- Holds a lamp's flat socket on a bicycle's upright lamp arm by friction alone.
- Datum: mid-height of the socket's back plate, on its inner face.
- The socket is 6.4 mm deep inside, from this plate to the opposite wall.
- Arm: 25 to 25.4 mm wide and 3 to 3.2 mm thick. It enters from below and slides along the opposite wall.
- Two guides stand out from the plate, 25.6 mm apart, from 11.5 mm below to 6.5 mm above the datum.
- Fixing: two 2 mm rivets through the plate, 18 mm apart, 17 mm below the datum.
- The plate is solid from 14.7 mm to 23 mm above the datum.
- Wanted: 20 to 50 N to push on or pull off, time after time.
- Rain, mud and scratched paint. 50,000 a year.

Friction needs a steady push over the whole range of arm thickness, so I use a bowed spring. It is hard spring strip, 0.3 mm thick, bent across the grain on a multi-slide, phosphated and japanned.

The leaf is riveted at its foot only. An entering arm then draws the bow upward and cannot crumple it, while the free top slides on the solid part of the plate. The leaf is 25 mm wide between the guides and 27.5 mm above them.

The bow spans 29.5 mm and leaves 1.6 mm to the opposite wall, so the arm flattens it by 1.4 to 1.6 mm. Its rate lies between 22 and 50 N/mm, depending on how firmly the foot holds. That presses with 31 to 80 N and bends the strip to some 600 MPa or more, which soft steel would not survive.

With two rubbing faces I estimate a grip of 14 to 45 N. The low end misses the 20 N wanted, so it must be tested.

The model, in CadQuery:

```python
"""Grip leaf.

The origin is in the middle of the strip's thickness, 0.15 mm from the datum
on the plate's inner face. -Y points to the arm, +Z up.
"""

import math

import cadquery as cq

PLAY = 0.1
RIVET_D = 2
SOCKET_D = 8
LEAF_T, LEAF_W, LEAF_CORNER, LEAF_TOP = 0.3, 27.5, 4, 18
LEAF_WAIST, LEAF_SHOULDER = 25, 9  # it lies between the guides
LEAF_SPAN = (-13.5, 16)
LEAF_BOW = 5
LEAF_RADII = (2, 9, 2)
LEAF_FOOT, LEAF_RIVET_Z, LEAF_RIVET_PITCH = -20, -17, 18


low, high = LEAF_SPAN
middle = (low + high) / 2
slope = math.atan2(LEAF_BOW, middle - low)


def bends(offset):
    """The corners of the bow on a line offset towards +Y."""
    rise = offset * math.tan(slope / 2)
    return [
        (offset, low + rise),
        (-LEAF_BOW + offset / math.cos(slope), middle),
        (offset, high - rise),
    ]


# Sheet bent along the bow
half = LEAF_T / 2
front, back = bends(-half), bends(half)
leaf = (
    cq.Workplane("YZ", origin=(-LEAF_W, 0, 0))
    .polyline(
        [(-half, LEAF_FOOT), *front, (-half, LEAF_TOP)]
        + [(half, LEAF_TOP), *reversed(back), (half, LEAF_FOOT)]
    )
    .close()
    .extrude(2 * LEAF_W)
)
# The inside of each bend is tighter than the outside by the thickness
for points, steps in ((front, (-half, half, -half)), (back, (half, -half, half))):
    for (y, z), radius, step in zip(points, LEAF_RADII, steps):
        leaf = (
            leaf.edges("|X")
            .edges(cq.selectors.NearestToPointSelector((0, y, z)))
            .fillet(radius + step)
        )

# Outline seen from the front
outline = cq.Workplane("XY")
for width, foot in ((LEAF_W, LEAF_SHOULDER), (LEAF_WAIST, LEAF_FOOT)):
    outline = outline.union(
        cq.Workplane("XY")
        .box(width, 2 * SOCKET_D, LEAF_TOP - foot)
        .edges("|Y")
        .fillet(LEAF_CORNER)
        .translate((0, 0, (LEAF_TOP + foot) / 2))
    )

rivet_holes = (
    cq.Workplane("XZ", origin=(0, SOCKET_D, LEAF_RIVET_Z))
    .rarray(LEAF_RIVET_PITCH, 1, 2, 1)
    .circle((RIVET_D + PLAY) / 2)
    .extrude(2 * SOCKET_D)
)

result = leaf.intersect(outline).cut(rivet_holes)
```
